A drone's satellite receiver contains a compass, which must stand clear of the power leads in the arm below it. Design the post between them.

- Below: a clamp on the arm, with a flat top and an M6 thread 9.8 mm deep. The arm tube lies right under that thread and must not be touched.
- Above: the receiver, 35 g, with an M6 thread 9 mm deep. Its underside must stand 31 mm above the clamp's top.
- It must not disturb the compass.
- Load: a careless hand, 40 N sideways, 7.5 mm above the receiver's underside.
- Outdoors, with spray and washing.
- One for each machine, 150 a year.

The compass rules out ordinary steel, so the post is 6061-T6 aluminium, anodised against the spray.

Both neighbours offer an M6 thread, so I turn a stud on each end, in one piece with the post; there are no loose screws to lose. Each stud is 8 mm long. That leaves 1.8 mm to the arm tube below and 1 mm to the bottom of the receiver's thread. A 2 mm relief, 4.4 mm across, lets the shoulder seat fully.

That relief is the weakest section. A 40 N push acts 38.5 mm above the lower shoulder, or 40.5 mm above the relief's far end: 40 x 40.5 / 8.4 mm³ = 194 MPa, below the alloy's yield of about 275.

The body is 9.525 mm stock bar, left at its own diameter, and 31 mm long between shoulders. A 1 mm chamfer breaks its upper edge. At 150 a year, bar turning needs no tooling.

The model, in CadQuery:

```python
"""Mast."""

import cadquery as cq

ANTENNA_CLAMP_TOP = 29
MAST_D = 9.525
MAST_TOP = 60
STUD, STUD_RELIEF, STUD_ROOT = 8, 2, 4.4  # M6

d = MAST_D
height = MAST_TOP - ANTENNA_CLAMP_TOP

root = STUD_ROOT / 2
stud = [(root, 0), (root, STUD_RELIEF), (3, STUD_RELIEF), (3, STUD - 0.8), (root, STUD), (0, STUD)]
post = (
    cq.Workplane("XZ")
    .polyline(
        [(r, -z) for r, z in stud[::-1]]
        + [(d / 2, 0), (d / 2, height - 1), (d / 2 - 1, height)]
        + [(r, height + z) for r, z in stud]
    )
    .close()
    .revolve(360, (0, 0, 0), (0, 1, 0))
)

result = post
```
